Lamps sit on this pin, which stands on the steel frame of a pipe clamp. Take the datum where its axis meets the frame's back, with z up the pin.

The frame is a channel of 3 mm steel, 14.4 mm wide outside, with its upper edges rounded to nearly 7 mm. The pin is fixed for good and goes through the frame's hardening quench and zinc plating.

Sockets for 5/8 inch pins slide on: the pin must be 15.7 to 15.9 mm across. They are open-ended and up to 75 mm long. Their thumb screw lands 15 to 26 mm below the pin's tip, and a 2.5 mm safety clip goes through the pin above the socket. The load is 450 N in any direction, taken 64 mm above the frame. It is used outdoors. We make 10,000 a year.

I turn the pin from S355 bar, which welds well and stays tough through the frame's quench. At 15.8 mm across, 450 N at 64 mm gives 28.8 N m on 387 mm³, or 74 MPa in the shank.

It stands 92 mm above the frame. A 75 mm socket resting on the flared foot then leaves the 3 mm clip hole, 4.5 mm below the tip, in the open. The thumb screw meets a 13.8 mm neck, knurled for 11 mm between two reliefs. If the screw works loose, the full-width head above the neck still catches it.

The foot widens to 21 mm and is milled to a saddle 14.6 mm wide, 0.2 mm over the frame. Its two legs reach 6.5 mm down over the frame's rounded edges. They locate the pin for welding and carry side load into the cheeks as well as the back.

The part in FreeCAD (millimetres):

```python
"""Upright pin."""

import math

import FreeCAD as App
import Part
from FreeCAD import Vector

side_play = 0.2
arm_t = 4
frame_t = 3
cheek_half = arm_t + side_play + frame_t
stud_d, stud_l, stud_head_l, stud_neck_d, stud_neck_l, stud_tip_r = 15.8, 92, 13, 13.8, 15, 2
relief_d, relief_w, safety_d, safety_at = 12.6, 2, 3, 4.5
neck_to = stud_l - stud_head_l
neck_from = neck_to - stud_neck_l
saddle_d = 21
saddle_depth = 6.5
saddle_w = 2 * cheek_half + 0.2
saddle_r = 6
upright_base = [(stud_d / 2, 5, 6), (saddle_d / 2, 0.5, 3), (saddle_d / 2, -3, 4), (8.7, -saddle_depth, 0), (0, -saddle_depth, 0)]


def rounded(*corners):
    """A face from corners (x, z, radius)."""
    points = [Vector(x, 0, z) for x, z, radius in corners]
    bends = []
    for i, (x, z, radius) in enumerate(corners):
        p = points[i]
        if not radius:
            bends.append((p,))
            continue
        back = (points[i - 1] - p).normalize()
        ahead = (points[(i + 1) % len(points)] - p).normalize()
        half = back.getAngle(ahead) / 2
        reach = radius / math.tan(half)
        middle = (back + ahead).normalize() * (radius / math.sin(half) - radius)
        bends.append((p + back * reach, p + middle, p + ahead * reach))

    edges = []
    for i, bend in enumerate(bends):
        edges.append(Part.LineSegment(bends[i - 1][-1], bend[0]).toShape())
        if len(bend) == 3:
            edges.append(Part.Arc(*bend).toShape())
    return Part.Face(Part.Wire(edges))


def stud_section(base):
    return rounded((0, stud_l, 0), (stud_d / 2, stud_l, stud_tip_r), *base)


def groove(z, d, width):
    """A ring that turns the stud down to d, from z up."""
    at = Vector(0, 0, z)
    return Part.makeCylinder(stud_d, width, at).cut(Part.makeCylinder(d / 2, width, at))


def stud(base):
    shape = stud_section(base).revolve(Vector(0, 0, 0), Vector(0, 0, 1), 360)
    # the neck is knurled, between two reliefs
    shape = shape.cut(groove(neck_from, stud_neck_d, stud_neck_l))
    shape = shape.cut(groove(neck_from, relief_d, relief_w))
    shape = shape.cut(groove(neck_to - relief_w, relief_d, relief_w))
    safety = Part.makeCylinder(
        safety_d / 2, 2 * stud_d, Vector(0, -stud_d, stud_l - safety_at), Vector(0, 1, 0)
    )
    return shape.cut(safety)


# the saddle sits astride the frame's back
saddle = Part.makeBox(
    2 * saddle_d, saddle_w, saddle_d, Vector(-saddle_d, -saddle_w / 2, -saddle_d)
)
saddle = saddle.makeFillet(
    saddle_r, [e for e in saddle.Edges if abs(e.tangentAt(e.FirstParameter).x) > 0.99]
)

result = stud(upright_base).cut(saddle).removeSplitter()
Part.show(result)
```
